In a flooded outrunner motor a hollow post carries the fixed windings outside and the shaft's bearings inside.

- Stator: bore 10.06 mm, 12 mm long, bonded on. The gap to the spinning magnets is only 0.5 mm.
- Bearings: two plastic sleeves, 7 mm outside and 5 mm long, with flanges, pressed in from both ends. The flanges' seats are 28 mm apart.
- Base: a printed nylon socket, 9.4 mm bore and 10 mm deep, into which the post is bonded. The stator starts 4 mm beyond the socket's end.
- Torque 0.5 N·m; thrust 50 N, either way.
- Immersed in sea water; the windings' heat must get away.
- Eight to a vehicle, 80 a year.

A 0.5 mm magnet gap leaves little room for runout, and a printed bore can't promise it. So the post is turned from 6061, with the stator's 10 mm seat and the 7 mm bearing bore cut in one chucking. Both share an axis whatever the nylon base does. Aluminium also leads heat from the windings to the water; hard anodising protects it.

Between seat and foot a 12 mm collar, 4 mm long, does two jobs: the stator stops against one side, and the other lands on the socket and takes the thrust toward the base.

The foot is 9 mm, which leaves 0.2 mm all round for adhesive. The torque shears that bond by 111 N over 274 mm², about 0.4 MPa, and reversed thrust by another 0.2. The wall is 1.5 mm under the stator and 1 mm in the foot. Small chamfers in the bore lead the sleeves in.

The model, in CadQuery:

```python
"""Motor stem. Carries the stator and both sleeves."""

import cadquery as cq

BASE_FACE = -29
STEM_END = -1
STATOR_FROM = -15
STEM_D = 10
SLEEVE_D = 7
STEM_FOOT = 9
STEM_COLLAR = 12
STEM_SEAT = -19
OUTSIDE = [
    (STEM_D - 1, STEM_END), (STEM_D, STEM_END - 0.5), (STEM_D, STATOR_FROM), (STEM_COLLAR, STATOR_FROM), (STEM_COLLAR, STEM_SEAT), (STEM_FOOT, STEM_SEAT),
    (STEM_FOOT, BASE_FACE + 0.3), (STEM_FOOT - 0.6, BASE_FACE)]
INSIDE = [(SLEEVE_D + 0.7, STEM_END), (SLEEVE_D, STEM_END - 0.2), (SLEEVE_D, BASE_FACE + 0.2), (SLEEVE_D + 0.7, BASE_FACE)]

stem = (
    cq.Workplane("XZ")
    .polyline([(d / 2, z) for d, z in OUTSIDE + INSIDE[::-1]])
    .close()
    .revolve(360, (0, 0), (0, 1))
)

result = stem
```
